- One of two uprights that carry a robot's inner frame; 100 a year, the same piece for both sides.
- Datum: the body's axis at the level of the foot's seat; x outward.
- Foot: a plastic pad at x = 57.5 with two M3 screws at y = ±16. Between them a slotted spigot, 16.5 x 10 and 2 high, stands up and passes the leads.
- Top: the frame's deck has an upright face at x = 46, with M3 nuts at y = ±18, 79 up. Screws come from outside.
- Leads rise along the outer face and are clamped there, 28 up, by two M3 screws at y = ±12.
- Load: 88 N up or down at the foot with 25 N sideways at the deck.
- The body's shell closes round it; nothing may reach beyond x = 70.

Foot and deck ask for two faces at right angles, 10.75 mm apart in the line of force, so I fold an L from 1.5 mm aluminium, 60 wide. That width holds both pairs of screws and makes the bend strong. The foot's load bends it with 88 x 10.75 = 0.95 N m there; the sideways one, 25 x 79 = 1.98, turns that into 1.03 the other way at the top. Over the full width that is 46 MPa, against a yield of about 190.

A window, 36 x 34 with 6 mm corners, leaves 24 mm of width; near its upper end that carries 0.73 N m, about 80 MPa. It gives access and lets leads cross to the inside.

The foot's slot is 0.4 larger than the spigot, which centres the leg and keeps the leads off the cut edge. Two press nuts take the clamp's screws from outside. The leg is symmetrical about its middle, so turned round it fits the other side.

The model, in CadQuery:

```python
"""Frame leg. x counts from the body's axis, z from 24 below the foot's seat."""

import cadquery as cq

SHEET = 1.5
CLEAR = {2: 2.2, 2.5: 2.9, 3: 3.4, 4: 4.5, 8: 9}  # clearance holes
CLINCH_HOLE = {3: 4.2, 4: 5.4}
CLAMP_PITCH = 24
FOOT_X = 57.5
FRAME_Z = 24
FRAME_W = 95
FRAME_LEG = 60
FRAME_FOOT = 66
TAB_Z = 103
LEG_CLAMP_Z = 52
LEG_SCREW_Y = 18
FOOT_PILOT = (16.5, 10)
FOOT_SCREW_Y = 16

leg, foot = FRAME_W / 2 - SHEET, FRAME_Z
top = TAB_Z + 7
bend = 2 * SHEET  # outside radius; the inside radius is one thickness

piece = (
    cq.Workplane("XZ")
    .moveTo(leg, top)
    .lineTo(leg, foot + bend)
    .tangentArcPoint((leg + bend, foot), relative=False)
    .lineTo(FRAME_FOOT, foot)
    .lineTo(FRAME_FOOT, foot + SHEET)
    .lineTo(leg + bend, foot + SHEET)
    .tangentArcPoint((leg + SHEET, foot + bend), relative=False)
    .lineTo(leg + SHEET, top)
    .close()
    .extrude(FRAME_LEG / 2, both=True)
)

window = (
    cq.Workplane("YZ", origin=(0, 0, 77))
    .rect(36, 34)
    .extrude(FRAME_W)
    .edges("|X")
    .fillet(6)
)

foot_holes = (
    cq.Workplane("XY", origin=(FOOT_X, 0, FRAME_Z))
    .slot2D(FOOT_PILOT[0] + 0.4, FOOT_PILOT[1] + 0.4, 90)
    .pushPoints([(0, FOOT_SCREW_Y), (0, -FOOT_SCREW_Y)])
    .circle(CLEAR[3] / 2)
    .extrude(SHEET)
)

leg_holes = (
    cq.Workplane("YZ")
    .pushPoints([(LEG_SCREW_Y, TAB_Z), (-LEG_SCREW_Y, TAB_Z)])
    .circle(CLEAR[3] / 2)
    .pushPoints([(CLAMP_PITCH / 2, LEG_CLAMP_Z), (-CLAMP_PITCH / 2, LEG_CLAMP_Z)])
    .circle(CLINCH_HOLE[3] / 2)
    .extrude(FRAME_W)
)

result = piece.cut(window).cut(foot_holes).cut(leg_holes)
```
